A cabinet's lift-off side cover is held at its top by a sprung bolt that a finger pulls down. Sizes run down from the cover's top edge and in from the latch's mounting face.

- The beam above has its underside 1.5 over the edge, 2 thick, with a slot 27.4 long, from 7.6 to 18.6 in.
- The cover's 1.2 top flange is notched 25.4 wide; the notch's inner edge is 15 in.
- Guides stand 22 apart; a plate closes the latch 20 in.
- Finger window: 19.4 wide, 21.9 to 43.4 down. It must stay closed at rest.
- Upper stop's lower face: 19.5 down. Lower stop: 53.3 down, up to 3 in. Travel 7.5.
- Spring: 7 outside, 5.6 inside, axis 15.2 in, from 38.3 to 56 down.
- The lock's cam, 7.8 to 9.8 in, reaches up to 52.3 down and must block the slide.
- Swinging the cover shut must push the bolt down. It holds a 200 N pull.
- 120,000 a year.

Acetal slides dry on its guides and on the beam. The whole working shape is one side profile, 21.4 wide, so a two-plate mould parts down its middle with half a degree of draft each way.

The bolt rises 5.5 above the cover's edge, 4 of it past the beam's underside. Its 45-degree ramp lets the beam press it down as the cover swings shut. A 200 N pull bears on 21.4 × 2 mm of the bolt, under 5 MPa. A toe behind the bolt rests on the cover's notched flange, so the pull goes into the steel and not down the slider.

Two walls 14 mm apart form the finger pocket. A skirt below them, 7.5 long, keeps the window closed at rest and meets the lower stop. The 2.4 mm spine runs down to 51.5, 0.8 from the lock's cam, which therefore blocks it. A tongue of 2 × 4.6 mm centres the spring.

The part in FreeCAD (millimetres):

```python
"""Latch slider. Finger pocket, ramped bolt, and a tail that the lock's cam blocks."""

import math

import FreeCAD as App
import Part
from FreeCAD import Vector

SLIDER_W, SLIDER_TOP, POCKET_H, WALL = 21.4, -19.5, 14, 2.4
LATCH_D, BOLT_IN, BOLT_BACK, BOLT_UP, LATCH_TRAVEL, PANEL_LOCK_Y = 20, 8, 14.6, 5.5, 7.5, -65
SPRING_IN = 15.2
SLIDER_LOW = SLIDER_TOP - POCKET_H - 2 * WALL
PANEL_LOCK = (9.5, 12.7)

low, tail, toe = SLIDER_LOW, PANEL_LOCK_Y + PANEL_LOCK[1] + 0.8, -2.5
front, spine, back = -0.3, -BOLT_IN, 0.3 - LATCH_D


def polygon_face(points):
    """Flat face with the given corners."""
    return Part.Face(Part.makePolygon(points + [points[0]]))


def drafted(profile):
    """Convex (y, z) profile, clockwise seen from +x, drafted from the middle plane out to +x."""
    axis = Vector(1, 0, 0)
    inset = SLIDER_W / 2 * math.tan(math.radians(0.5))
    near = [Vector(0, y, z) for y, z in profile]
    count = len(near)

    # inward normal of the side that starts at each corner
    inward = []
    for i in range(count):
        along = near[(i + 1) % count] - near[i]
        along.normalize()
        inward.append(along.cross(axis))

    far = []
    for i in range(count):
        a, b = inward[i - 1], inward[i]
        far.append(near[i] + Vector(SLIDER_W / 2, 0, 0) + (a + b) * (inset / (1 + a.dot(b))))

    faces = [polygon_face(near), polygon_face(far)]
    for i in range(count):
        faces.append(polygon_face([near[i - 1], near[i], far[i], far[i - 1]]))
    return Part.makeSolid(Part.makeShell(faces))


def bar(ys, zs):
    """Half of a drafted bar, from the middle plane out to +x."""
    return drafted([(ys[0], zs[0]), (ys[0], zs[1]), (ys[1], zs[1]), (ys[1], zs[0])])


# ramped bolt
half = drafted([
    (BOLT_UP, spine), (BOLT_UP, spine - 1.6), (0.5, -BOLT_BACK), (0, -BOLT_BACK), (0, spine),
])

# toe, then spine and tail, each run into the bolt
half = half.fuse(bar((toe, 0.5), (-BOLT_BACK, WALL - BOLT_BACK)))
half = half.fuse(bar((tail, 2), (spine - WALL, spine)))

# walls of the finger pocket
for top in (SLIDER_TOP, low + WALL):
    half = half.fuse(bar((top - WALL, top), (back, front)))

# lip below the pocket, run into the lower wall
half = half.fuse(bar((low - LATCH_TRAVEL, low + WALL / 2), (front - WALL, front)))
half = half.removeSplitter()

slider = half.fuse(half.mirror(Vector(0, 0, 0), Vector(1, 0, 0)))
slider = slider.fuse(
    Part.makeBox(2, 5, 4.6, Vector(-1, low - 1.5 - 5 / 2, -SPRING_IN - 4.6 / 2))
)  # centres the spring

result = slider.removeSplitter()
Part.show(result)
```
